A 3 mm steel shaft end needs a bearing in a 1 mm steel plate inside a gear motor. The plate's gear-side face is zero; heights toward the coil are positive.

The plate has a 5 mm hole, countersunk at 90 degrees to 6 mm on the coil side, where nothing may stand above its surface. The shaft's 3 mm end stops level with zero, has a 0.3 mm chamfer and can slide 0.2 mm out. At -3.2 it widens to a 7 mm gear hub, which must come to rest on this bearing when the shaft is pushed in, after 0.2 mm of float. Between -2.8 and -0.4 a neighbouring wheel sweeps to within 3.6 mm of the shaft's axis.

It takes up to 16 N sideways and 8 N endways, at 30-36 rpm, with grease applied once. The part has to stay put for the motor's life. 500,000 a year.

Both a journal and a thrust face rub on this part, slowly and with little grease. Acetal suits that, and at this volume it is injection moulded.

The body is 6.4 mm across, which keeps it 0.4 mm from the passing wheel. It stands 3 mm high, so the gear hub meets its end face after the 0.2 mm float. The bore is 3.1 mm and gives the shaft 0.1 mm play. With the shaft slid out, 3 - 0.2 - 0.3 = 2.5 mm of its length bears, and the side load makes 16/(3 × 2.5), about 2.1 MPa, which acetal still carries easily at under 6 mm/s.

A 5 mm spigot passes through the plate and is spread with heat into the countersink. It ends at 0.9 mm, 0.1 mm below the plate's surface, so nothing reaches the coil. The program draws it spread; it is moulded straight and 1.0 mm long, since the 1.3 mm³ that goes into the countersink takes 0.11 mm off its 12.1 mm² ring. The shoulder on one side and the spread spigot on the other hold it without glue or a further piece. The mould parts at that shoulder.

CAD program (FreeCAD, mm):

```python
"""Shaft seat. z = 0 is the pole plate's face; the spigot is hot-staked into the countersink behind it."""

import FreeCAD as App
import Part
from FreeCAD import Vector

TAIL_D = 3
SEAT_D, SEAT_H, SEAT_SPIGOT, SEAT_DEPTH, SEAT_SINK = 6.4, 3, 5, 0.9, 6
PLATE_T = 1
RUN_PLAY = 0.1


r, throat = SEAT_SPIGOT / 2, PLATE_T - (SEAT_SINK - SEAT_SPIGOT) / 2
flare = SEAT_DEPTH - throat

seat = Part.makeCylinder(SEAT_D / 2, SEAT_H, Vector(0, 0, -SEAT_H))
spigot = Part.makeCylinder(r, throat)
staked = Part.makeCone(r, r + flare, flare, Vector(0, 0, throat))
hole = Part.makeCylinder((TAIL_D + RUN_PLAY) / 2, SEAT_H + SEAT_DEPTH + 2, Vector(0, 0, -SEAT_H - 1))

seat = seat.multiFuse([spigot, staked]).cut(hole).removeSplitter()

result = seat
Part.show(result)
```
